In a model servo this wheel is driven at 37:11 by a pinion of 11 teeth, module 0.3, shift +0.6, and carries the next pinion, pressed into it on a toothed seat 3.6 mm over the tips. Its axis is 7.2 mm from the driver's and is blocked by a fixed hood 5.2 mm across; measured from the hood's top, the driver's teeth lie between -3.0 and -1.4 mm, a 6 mm pinion turns above them on the same line from -1.2 mm up, and the carried pinion's seat ends at a shoulder at +1.8 mm, with another gear passing over at +2.45. It transmits about 90 mN·m at stall and runs greased at 1,310 rpm; the yearly need is 5,000.

The teeth have to mesh beside the hood while the pinion sits above it, so the wheel is a bell: toothed rim low, roof on top.

It has 37 teeth with a shift of -0.6, 11.34 mm over the tips. The tooth force is about 90 / 5.55 = 16 N, and a 1.2 mm face carries it.

The 5.8 mm bore clears the hood by 0.3 mm all round. The 7.2 mm body leaves 0.6 mm to the 6 mm pinion beside it, and the wall between is 0.7 mm.

The roof is 1.6 mm thick, to give the toothed hole length. That hole is 0.02 mm tight over the pinion's tips and free on its flanks.

The bell is turned from 420 stainless in one chucking, mouth first, so bore and rim share an axis. It is then broached, hobbed, hardened and tempered. The hole is not ground, so the teeth are thinned by 0.03 mm against runout.

The model, in FreeCAD:

```python
"""Second wheel. A bell: its teeth lie low, and its roof carries the pinion above the deck's hood.

z = 0 is the bell's mouth, 2.7 mm below the hood's top.
"""

import math
import FreeCAD as App
import Part
from FreeCAD import Vector

LEAD_IN = 0.3
PRESSURE_ANGLE, BACKLASH = 20, 0.006  # backlash: taken off each gear's teeth; this wheel has more, for its unground hole
PINION_2, WHEEL_2 = (0.3, 11, 0.6), (0.3, 37, -0.6)  # module, teeth, shift
WHEEL_2_TIP_D, WHEEL_2_BACKLASH = 11.34, 0.03
SEAT_D = 3.6
SEAT_PRESS, SEAT_FLANK_PLAY, SEAT_ROOT_PLAY = 0.02, 0.02, 0.1
WHEEL_2_W = 1.2
BELL_H = 4.5
BELL_D = 7.2
BELL_BORE = 5.8
BELL_ROOF = 1.6


def polar(radius, degrees):
    return Vector(radius * math.cos(math.radians(degrees)), radius * math.sin(math.radians(degrees)), 0)


def root_d(gear):
    module, teeth, shift = gear
    return module * (teeth - 2.5 + 2 * shift)


def teeth_plan(gear, tip_d, backlash, root_play=0.0):
    """Involute teeth, the first on +x."""
    module, teeth, shift = gear
    angle, pitch = math.radians(PRESSURE_ANGLE), 360 / teeth
    base, root, tip = module * teeth / 2 * math.cos(angle), (root_d(gear) + root_play) / 2, tip_d / 2
    start = max(base, root)

    def half(radius):
        roll = math.acos(min(1.0, base / radius))
        width = math.pi / 2 + 2 * shift * math.tan(angle) - backlash / module
        return math.degrees(width / teeth + math.tan(angle) - angle - math.tan(roll) + roll)

    flank = [(r, half(r)) for r in (start + (tip - start) * (k / 5) ** 2 for k in range(6))]
    foot, land = flank[0][1], flank[-1][1]

    def flank_edge(side):
        curve = Part.BSplineCurve()
        curve.interpolate(Points=[polar(r, side * a) for r, a in flank],
                          Parameters=[float(k) for k in range(len(flank))])
        return curve.toShape()

    tooth = [flank_edge(-1),
             Part.Arc(*[polar(tip, a) for a in (-land, 0, land)]).toShape(),
             flank_edge(1)]
    if start > root:
        lines = [Part.LineSegment(polar(start, a), polar(root, a)).toShape() for a in (-foot, foot)]
        tooth = [lines[0]] + tooth + [lines[1]]
    tooth.append(Part.Arc(*[polar(root, a) for a in (foot, pitch / 2, pitch - foot)]).toShape())
    return Part.Face(Part.Wire([edge.rotated(Vector(0, 0, 0), Vector(0, 0, 1), k * pitch)
                                for k in range(teeth) for edge in tooth]))


wheel = teeth_plan(WHEEL_2, WHEEL_2_TIP_D, WHEEL_2_BACKLASH).extrude(Vector(0, 0, WHEEL_2_W))

bell = Part.makeCylinder(BELL_D / 2, BELL_H - WHEEL_2_W, Vector(0, 0, WHEEL_2_W))
bell = bell.makeChamfer(LEAD_IN, [e for e in bell.Edges if abs(e.CenterOfMass.z - BELL_H) < 0.001])
wheel = wheel.fuse(bell).removeSplitter()

wheel = wheel.cut(Part.makeCylinder(BELL_BORE / 2, BELL_H - BELL_ROOF))
toothed_hole = teeth_plan(PINION_2, SEAT_D - SEAT_PRESS, BACKLASH - SEAT_FLANK_PLAY, SEAT_ROOT_PLAY)
wheel = wheel.cut(toothed_hole.extrude(Vector(0, 0, BELL_H)))

result = wheel
Part.show(result)
```
